- Trims the upper or lower edge of a recessed panel in a cabinet's side, covering the line where panel and frame meet.
- The recess is 250 wide and 1100 high. The panel's face lies 8.6 behind the frame's.
- Matching trim runs up both long sides and meets this piece at 90 degrees in the corners.
- Nothing may stand out past the frame's face, where it would be knocked in transport.
- It carries no load, and is painted white together with the cabinet.
- Four per cabinet, 1200 a year.

The 8.6 recess limits the depth. A strip 8 x 8 fills it and still lies 0.6 behind the frame, so it is protected.

Of its two flat sides, one is glued to the panel and the other lies against the frame. The free corner is rounded to 6, which leaves a land of 2 on each side. Those lands give a clean shadow line and keep the edge from running out to nothing.

Both ends are mitred at 45 degrees. The long side measures 249.5, so the strip drops into the 250 recess without forcing, and filler and paint close the rest.

It is mahogany. The round is routed first, along the edge of a long, wide board 8 thick; then a strip 8 wide is sawn off and cut to length on the mitre saw. Rounding comes before cutting because a loose piece this small would bring the fingers close to the router's cutter, and its mitred tips would break out.

CAD program (FreeCAD, mm):

```python
"""Short border."""

import FreeCAD as App
import Part
from FreeCAD import Vector

DEPTH = 350
POST = 50
SIDE_W = DEPTH - 2 * POST
PLAY = 0.5  # at ends and edges that must not hold a joint open
BORDER, BORDER_R = 8, 6  # round the side panels
length = SIDE_W - PLAY

# mitred outline, seen from the front
outline = Part.makePolygon(
    [
        Vector(-length / 2, 0, 0),
        Vector(length / 2, 0, 0),
        Vector(length / 2 - BORDER, 0, BORDER),
        Vector(-length / 2 + BORDER, 0, BORDER),
        Vector(-length / 2, 0, 0),
    ]
)
mitre = Part.Face(outline).extrude(Vector(0, -BORDER, 0))

bar = Part.makeBox(length, BORDER, BORDER, Vector(-length / 2, -BORDER, 0))
front_top = [
    e
    for e in bar.Edges
    if e.CenterOfMass.isEqual(Vector(0, -BORDER, BORDER), 1e-5)
]
result = bar.makeFillet(BORDER_R, front_top).common(mitre)
Part.show(result)
```
